Design the rigid internal gear of a 100:1 strain wave reducer. Its rear face, z = 0, lies on a bearing ring 85 mm across, with a centring seat 68 mm in bore and 3.5 mm deep. An O-ring there needs a flat face out to 70.8 mm.

The flexible gear has 200 involute teeth, module 0.3, 20°, shift 5.6, thickened by 0.14 mm at z = -0.5; from there each flank falls away at 0.3° toward both ends. They are 62.68 mm at the root and 63.7 mm at the tip, from z = -2.5 to 8.5. A two-lobed wave lifts them by 0.24 mm at the rear, 0.31 mm at z = 3 and 0.38 mm at the front.

The motor housing has an 85 mm register and lies flat on the front face, which may stand up to z = 12. Sixteen M4 bolts on a 77 mm circle, from 0°, pass into the bearing ring; four M3 × 12 screws, from -11.25°, hold the gear before that. Momentary torque is 284 N m. Greased; 5,000 a year, at low cost.

Two lobes and 200 teeth at 100:1 call for 202 teeth here. Their tips stand at 63.5 mm, so the mesh is 0.41 mm deep at z = 3, and their roots at 64.6 mm, which stays clear of the lifted tips even at the front.

The teeth are straight and run right through, so a single broach cuts them in one pass. That and a sand-cast ductile iron blank keep the cost down. The heads are rounded by up to 0.12 mm, so that teeth can enter under load.

The body is 10 mm thick. A 3 mm spigot, 0.01 mm under its seat, centres it. Spigot and 85 mm outside are ground true to the teeth, because the outside also centres the motor.

The M3 heads sink in counterbores 3.2 mm deep, so the housing lies flat. A front recess, 65 mm across and 1.5 mm deep, ends the teeth level with those of the flexible gear.

The model, in CadQuery:

```python
"""Circular spline. The rigid internal gear; z = 0 is the face that lies on the inner ring."""

from math import acos, cos, degrees, pi, radians, sin, tan
import cadquery as cq

RING_D = 85  # pilot 85 h7; it centres the motor, and runs true to the circular spline's teeth
EDGE = 0.3
SEAM_EDGE = 0.1
GEAR_PLAY = 0.01  # on the ground pilots of both gears; the mesh bears 0.02 off centre
M3_CLEAR, M4_CLEAR = 3.4, 4.5
COUNTERBORE_D, COUNTERBORE_DEPTH = 6.3, 3.2
RING_CIRCLE, RING_HOLES = 77, 16
SCREWS = 4  # M3, which hold the gear until the M4 bolts go in
SPLINE_SCREW_ANGLE = -180 / RING_HOLES
MODULE, PRESSURE_ANGLE = 0.3, 20
SPLINE_TEETH = 202
SPLINE_SHIFT = 6.22
SPLINE_TIP_D, SPLINE_FORM_D, SPLINE_ROOT_D = 63.5, 63.8, 64.6
TIP_RELIEF = 0.12  # rounds the spline's heads: entering tips stay 0.02 clear at the momentary torque
HEAD_OVERRUN = 1.1
MESH_GROOVE_OUTER_D = 65
MESH_GROOVE_DEPTH = 1.5
SPLINE_WIDTH = 10
SPIGOT_D = 68
SPIGOT_LENGTH = 3


def polar(r, angle):
    return r * cos(radians(angle)), r * sin(radians(angle))


def gear_corners(teeth, shift, flank):
    """Corners of a ring of teeth (of gaps, in an internal gear), the first on +X. A flank is a list of (diameter, offset from the involute)."""
    def half_angle(d):
        pressure = radians(PRESSURE_ANGLE)
        local = acos(MODULE * teeth * cos(pressure) / d)
        return degrees((pi / 2 + 2 * shift * tan(pressure)) / teeth + tan(pressure) - pressure - tan(local) + local)

    side = []
    for d, offset in flank:
        x, y = polar(d / 2, half_angle(d))
        side.append((x, y + offset))
    tooth = [(x, -y) for x, y in side] + side[::-1]
    turns = [polar(1, 360 * k / teeth) for k in range(teeth)]
    return [(x * c - y * s, x * s + y * c) for c, s in turns for x, y in tooth]


SPLINE_OUTLINE = gear_corners(SPLINE_TEETH, SPLINE_SHIFT, [
    *[(SPLINE_FORM_D - share * (SPLINE_FORM_D - SPLINE_TIP_D), TIP_RELIEF * share ** 2) for share in (HEAD_OVERRUN, 0.5, 0)], (SPLINE_ROOT_D, 0)])

spigot = SPIGOT_D - GEAR_PLAY
spline = (
    cq.Workplane("XY")
    .circle(RING_D / 2).extrude(SPLINE_WIDTH)
    .faces(">Z").edges().chamfer(EDGE)
    .faces("<Z").edges().chamfer(SEAM_EDGE)
    .faces("<Z").workplane().circle(spigot / 2).extrude(SPIGOT_LENGTH)
    .faces(">Z").workplane().cboreHole(SPLINE_TIP_D, MESH_GROOVE_OUTER_D, MESH_GROOVE_DEPTH)
    .faces("<Z").edges().chamfer(EDGE)
    .faces(">Z").workplane()
    .polarArray(RING_CIRCLE / 2, 0, 360, RING_HOLES)
    .hole(M4_CLEAR)
    .faces(">Z").workplane()
    .polarArray(RING_CIRCLE / 2, SPLINE_SCREW_ANGLE, 360, SCREWS)
    .cboreHole(M3_CLEAR, COUNTERBORE_D, COUNTERBORE_DEPTH)
)
tooth_gaps = (
    cq.Workplane("XY", origin=(0, 0, -SPIGOT_LENGTH))
    .polyline(SPLINE_OUTLINE).close()
    .extrude(SPIGOT_LENGTH + SPLINE_WIDTH)
)

result = spline.cut(tooth_gaps)
```
